Datum: cube axis on the wall, z up, x toward the button. Positions are for the raised end of a 10 mm downward stroke.
- Carries a button pusher's arm and closes the cover's slot below it: 8 wide, z = 20.3 to 34.2.
- Guide: greased walls at x = 10.3 and 12.7; rail 1.2 x 1.2 on the inner wall, y = -6.9 to -5.7. The outer wall is full height only at y below -5.8; at y above 5.3 it ends at z = 16.6.
- Stops: z = 30.2 above, at y below -5.8; z = 8.3 below, under the middle at x = 12.7 to 14.2. The cube's floor is at z = 4.2.
- Pinion: module 0.5, 16 teeth, 9.3 mm over tips, axis y = 8.25, z = 21.8; enters along x.
- Arm: tang 4.4 x 3 at y = 0, z = 30.7 to 33.7, beside a prong at y = -3.7 to -2.7, up to z = 32.8, with a 0.3 barb holding at x = 11.5.
- Cover inside: x = 15.5, z = 36, corner R2.8.
- Load: 26 N upward at x = 24.
- 50,000 a year.

The load hangs far outside the guide: 26 × 12.5 / 15 gives about 22 N at each end of the bearing length. A long wing of 15.1 mm runs on the rail. A short one on the other side sits at the bottom, where a push presses the slider outward, and passes under the pinion.

Rack, wings, shutter and socket are one moulding, so no joint lies between tooth and socket. Glass-filled PA6 gives the socket its stiffness. It is drawn across the stroke, so the wings need no draft.

The socket is 6 x 3.05 mm and 4.95 deep, with a flared mouth, an arched roof and a step for the prong. Ten rack teeth cover the stroke; their inner ends are pointed to find the pinion. The shutter spans z = 18.5 to 35.65, past both ends of the slot when raised. Pockets from behind thin the heavy sections below the socket.

The model, in build123d:

```python
"""Slider. Rack, shutter, guide wings and the arm's socket in one."""

import math
from build123d import *

DRAFT = 0.5  # degrees; the pockets get twice this
PLAY = 0.1  # a side, between mouldings
LEAD_IN = 0.3
VAULT_W, VAULT_R = 11.6, 2.8  # over the slider the shell's inside is rounded less, to make room for the socket's roof
ARM_TOP = 33.9
BAR_T = 3.2
TANG_Z = (ARM_TOP - BAR_T, 33.7)
BLADE_Y = (-2.2, 2.2)
ROOF_R = (1.2, 0.8)
SOCKET_FLOOR = 1.8
MOUTH_L = 0.6
PRONG_Y = (-3.7, -2.7)
PRONG_TOP = 32.8
PRONG_BARB = 0.3
CATCH_X = 11.5
TANG_PLAY = 0.05
SERVO_W = 12
SERVO_PLAY = 0.2  # under the servo that turns the pinion
DECK_Z = (14.6, 15.6)  # the deck that the servo lies on
SHAFT_Z = DECK_Z[1] + SERVO_PLAY + SERVO_W / 2
MODULE = 0.5
TEETH = 16
PRESSURE = 20
BACKLASH = 0.08
RACK_Y = 4.1  # the rack's datum line
TOOTH_LEAD = 0.3
GUIDE_X = 10.3  # the chassis wall that the slider runs on
BACK_X, WING_X, SHUTTER_X = GUIDE_X + PLAY, 12.6, (13.8, 15.35)
SLIDER_Z, SHUTTER_Z, SHUTTER_Y = (14.9, 35.65), 18.5, (-5.5, 5)
WING_Y, WING_TOP, SHOE_Y, SHOE_TOP = -8.1, 30, 6.4, 16.8
SLIDER_T, BROW_R = 1.1, VAULT_R - 1.5 * PLAY  # the brow follows the shell's vault
RAIL_Y, RAIL_H = (-6.9, -5.7), 1.2
SMALL_R = 0.5  # corners of notches and small mouldings


def middle(span):
    return (span[0] + span[1]) / 2


def length(span):
    return span[1] - span[0]


def wider(span, by):
    return span[0] - by, span[1] + by


def patch(us, vs, mode=Mode.ADD):
    """A rectangle of the open sketch, by its two spans."""
    with Locations((middle(us), middle(vs))):
        Rectangle(length(us), length(vs), mode=mode)


def block(xs, ys, zs, mode=Mode.ADD):
    """A box of the open part, by its three spans."""
    with Locations((middle(xs), middle(ys), middle(zs))):
        Box(length(xs), length(ys), length(zs), mode=mode)


RACK_ROOT = RACK_Y - 1.25 * MODULE
SOCKET_Y_SPAN, SOCKET_Z = wider((PRONG_Y[0], BLADE_Y[1]), TANG_PLAY), (TANG_Z[0] - TANG_PLAY, TANG_Z[1])


def socket_section(x, grow=0.0):
    """The arm's socket at x; its roof is arched into the side walls."""
    with BuildSketch(Plane.YZ.offset(x), mode=Mode.PRIVATE) as section:
        patch(wider(SOCKET_Y_SPAN, grow), wider(SOCKET_Z, grow))
        for corner, radius in zip(section.vertices().group_by(Axis.Y)[-1].sort_by(Axis.X), ROOF_R):
            fillet(section.vertices().sort_by_distance(corner)[0], radius + grow)
    return section.sketch


def rack_tooth(x, z, lead=0.0):
    pitch, flank, tip = math.pi * MODULE, math.tan(math.radians(PRESSURE)), RACK_Y + MODULE - lead
    thick = lambda y: (pitch / 2 - BACKLASH - lead) / 2 - (y - RACK_Y) * flank
    with BuildSketch(Plane.YZ.offset(x), mode=Mode.PRIVATE) as tooth:
        Polygon((RACK_ROOT, z - thick(RACK_ROOT)), (tip, z - thick(tip)), (tip, z + thick(tip)), (RACK_ROOT, z + thick(RACK_ROOT)), align=None)
    return tooth.sketch


side, top, face = SHUTTER_Y[0], SLIDER_Z[1], SHUTTER_X[1]
teeth = [z for k in range(-TEETH, TEETH) if SHUTTER_Z + MODULE < (z := SHAFT_Z + (k + 0.5) * math.pi * MODULE) < TANG_Z[1]]
with BuildPart() as slider:
    block((BACK_X, SHUTTER_X[0]), (side, RACK_ROOT), (SHUTTER_Z, top))
    block(SHUTTER_X, SHUTTER_Y, (SHUTTER_Z, top))
    with BuildSketch(Plane.XZ) as brow:
        patch((BACK_X, face), (SHUTTER_Z, top))
        fillet(brow.vertices().sort_by_distance((face, top, 0))[0], BROW_R)
    extrude(amount=VAULT_W, both=True, mode=Mode.INTERSECT)
    for z in teeth:  # pointed at the end that enters the pinion
        loft([rack_tooth(BACK_X, z, TOOTH_LEAD), rack_tooth(BACK_X + TOOTH_LEAD, z), rack_tooth(SHUTTER_X[0], z)], ruled=True)
    # the long wing with the rail's groove, and the short one that passes under the pinion
    with BuildSketch(Plane.YZ.offset(BACK_X)):
        patch((WING_Y, side), (SLIDER_Z[0], WING_TOP))
        patch((side, RACK_ROOT), (SLIDER_Z[0], SHUTTER_Z))
        patch((RACK_ROOT, SHOE_Y), (SLIDER_Z[0], SHOE_TOP))
    extrude(amount=WING_X - BACK_X)
    with BuildSketch(Plane.XY.offset(SLIDER_Z[0])):
        patch((BACK_X, GUIDE_X + RAIL_H + PLAY), wider(RAIL_Y, PLAY))
        with Locations((BACK_X, middle(RAIL_Y))):
            Trapezoid(length(RAIL_Y) + 2 * LEAD_IN, LEAD_IN, 45, rotation=-90, align=(Align.CENTER, Align.MIN))
    extrude(amount=WING_TOP - SLIDER_Z[0], mode=Mode.SUBTRACT)
    # cored out from behind
    for zs, depth in (((SHUTTER_Z + SLIDER_T, SOCKET_Z[0] - SOCKET_FLOOR), SHUTTER_X[0] - BACK_X),
                      ((SLIDER_Z[0] + SLIDER_T, SHUTTER_Z - PLAY), WING_X - SLIDER_T - BACK_X)):
        with BuildSketch(Plane.YZ.offset(BACK_X)):
            with Locations((middle(SOCKET_Y_SPAN), middle(zs))):
                RectangleRounded(length(SOCKET_Y_SPAN), length(zs), SMALL_R)
        extrude(amount=depth, taper=2 * DRAFT, mode=Mode.SUBTRACT)
    # the arm's socket with its flared mouth, and the step that the prong catches behind
    loft([socket_section(BACK_X), socket_section(face - MOUTH_L), socket_section(face, LEAD_IN)], ruled=True, mode=Mode.SUBTRACT)
    block((BACK_X, CATCH_X), (PRONG_Y[0] - PRONG_BARB - PLAY, SOCKET_Y_SPAN[0]), (SOCKET_Z[0], PRONG_TOP + TANG_PLAY), mode=Mode.SUBTRACT)

result = slider.part
```
